- Covers the belt openings on a pulley housing. It comes off for belt service and goes back on.
- Datum: the housing's end face toward the beam, and the belt's middle.
- Housing top: level for 26 mm from that face, then an arc, tangent to the level part, that drops 6.5 over the next 42.
- Opening in the top: 26 x 13 with 3.5 corner radii, its centre 18 from the face, edge 7 thick.
- Belt pocket in the face: 23 wide, its upper edge 7 below the top. The beam's top lies 10 below the housing's top, the belt's back 12.9.
- An end stop stands 3 from the face, with a heel on each side that reaches the face. The gap between the heels is 27 wide, round the belt's middle.
- Touch and dust only; 3,000 a year.

One thin cover closes both openings, and it should go on without screws. I mould it in acetal, which is springy enough for snap legs that are used again and again.

The skin is 1.8 thick, 66 long and 26 wide, and follows the housing's curve. At the beam end an apron, also 1.8 thick, hangs down over the pocket to 0.5 above the beam. It fits the stop's 27 gap and stays 1.2 clear of the stop behind it.

Two legs, 16 long and 1.3 thick, drop through the opening and catch under its 7 mm edge. Each barb overlaps by 0.45, which strains the leg by about 1.5 × 1.3 × 0.45 / 7² = 1.8%. One barb is square and hooks; the other is ramped, so that side lets go when prised up. To free the hook, the cover must then move 0.45 toward the ramped side, but the ramped leg's root meets the opening's edge after 0.15. Tilting the cover about its far edge, 6 beyond the hook, gains only 0.15 × 7 / 6 = 0.18, as the hook has 0.15 free above it before it jams. So as drawn about 0.12 stays caught, and the cover comes off only by force. Before the mould is made, the hook needs the same ramp as the other barb. Both sides are then prised up together, which bends each leg by 0.45, the same 1.8% as above. Prising one side alone can bend its leg by up to 0.9, a strain of about 3.6%, which is near the limit for acetal in repeated use. A small rib against the end of the opening locates the cover lengthwise.

Legs that meet the skin in sharp corners can crack there after repeated use, so each root has a 0.5 radius on both sides. Only 0.15 is free beside the legs, so I ask the housing's designer for a 0.5 chamfer on the opening's upper edge. On a sharp edge the roots would hold the cover about 0.1 up.

The part in build123d (millimetres):

```python
"""Insert. Built on the housing that it covers, with the belt's middle at y = 0."""

from build123d import *

HOUSING_IN, HOUSING_OUT = 37, 31  # from the pulley's axis
HOUSING_H = 64
HOUSING_END_H = 57.5
HOUSING_FLAT = 26  # of the top, before it falls away
HOUSING_R = 1
POCKET_Z = (17, 57)
WINDOW_X = 19
WINDOW_L = 26
WINDOW_W = 13
INSERT_L, INSERT_W, INSERT_T, INSERT_NOSE = 66, 26, 1.8, 26
APRON_Z = 54.5
LEG_L, LEG_T, LEG_H, BARB, BARB_LAND = 16, 1.3, 9.5, 0.6, 0.2
ROOT_R, ROOT_LAP = 0.5, 0.01  # the radius runs slightly into the leg and the skin, past the leg's draft
RIB_W, RIB_H = 5, 3
SNAP_PLAY, DRAFT = 0.15, 1
SIDES = (-1, 1)


def housing_section(rise=0, rounded=True):
    """Outline of the housings' extrusion: the pulley's axis at x = 0, the beam toward +x."""
    crest = (HOUSING_IN - HOUSING_FLAT, HOUSING_H + rise)
    with BuildSketch(mode=Mode.PRIVATE) as section:
        with BuildLine():
            Polyline((-HOUSING_OUT, HOUSING_END_H + rise), (-HOUSING_OUT, 0), (HOUSING_IN, 0), (HOUSING_IN, HOUSING_H + rise), crest)
            TangentArc(crest, (-HOUSING_OUT, HOUSING_END_H + rise), tangent=(-1, 0))
        make_face()
        if rounded:
            fillet([v for v in section.vertices() if v.X != crest[0]], HOUSING_R)
    return section.sketch


nose, leg_y = HOUSING_IN - INSERT_L + INSERT_NOSE, WINDOW_W / 2 - SNAP_PLAY
catch, tip, root, barb = POCKET_Z[1], HOUSING_H - LEG_H, leg_y - LEG_T / 2, leg_y + BARB
lead_in = [(root, tip), (leg_y - BARB / 2, tip), (barb, catch - BARB - BARB_LAND)]
hook, ramp = [(barb, catch - SNAP_PLAY), (root, catch - SNAP_PLAY)], [(barb, catch - BARB), (root, catch + LEG_T / 2)]
flare, foot = LEG_T / 2 + ROOT_R - ROOT_LAP, HOUSING_H - ROOT_R + ROOT_LAP
with BuildPart() as cover:
    with BuildSketch():
        with Locations((nose, 0)):
            Ellipse(INSERT_NOSE, INSERT_W / 2)
            Rectangle(HOUSING_IN - nose, INSERT_W, align=(Align.MIN, Align.CENTER))
    extrude(amount=HOUSING_H + INSERT_T)
    with BuildSketch(Plane.XZ):
        add(housing_section(INSERT_T, rounded=False))
        add(housing_section(rounded=False), mode=Mode.SUBTRACT)
    extrude(amount=INSERT_W, both=True, mode=Mode.INTERSECT)
    with BuildSketch(Plane.XY.offset(HOUSING_H)):  # apron over the mouth of the belt pocket
        with Locations((HOUSING_IN, 0)):
            Rectangle(INSERT_T, INSERT_W, align=(Align.MIN, Align.CENTER))
    apron = cover.pending_faces[0]
    extrude(amount=APRON_Z - HOUSING_H, taper=DRAFT)
    extrude(apron, amount=INSERT_T)
    fillet(cover.edges().filter_by(Axis.Y).group_by(Axis.Z)[-1].sort_by(Axis.X)[-1], 1)
    with BuildSketch(Plane.XY.offset(HOUSING_H)):  # snap legs
        with Locations(*[(WINDOW_X, s * root) for s in SIDES]):
            Rectangle(LEG_L, LEG_T)
    extrude(amount=-LEG_H, taper=DRAFT)
    with BuildSketch(Plane.YZ.offset(WINDOW_X)):  # a radius on both sides of each root, against cracks; the window's edge needs a 0.5 chamfer to clear it
        with Locations(*[(s * root, foot) for s in SIDES]):
            Rectangle(2 * flare, 2 * ROOT_R, align=(Align.CENTER, Align.MIN))
            with GridLocations(2 * flare, 0, 2, 1):
                Circle(ROOT_R, mode=Mode.SUBTRACT)
    extrude(amount=LEG_L / 2 - ROOT_LAP, both=True)
    with BuildSketch(Plane.YZ.offset(WINDOW_X)):  # one barb hooks, the other lets go when its side is prised up
        for s, back in zip(SIDES, (hook, ramp)):
            Polygon(*[(s * y, z) for y, z in [*lead_in, *back][::s]], align=None)
    extrude(amount=LEG_L / 2 - 1, both=True)
    with Locations((WINDOW_X + WINDOW_L / 2 - SNAP_PLAY, 0, HOUSING_H)):  # rib against the window's end
        Box(LEG_T, RIB_W, RIB_H, align=(Align.MAX, Align.CENTER, Align.MAX))

result = cover.part
```
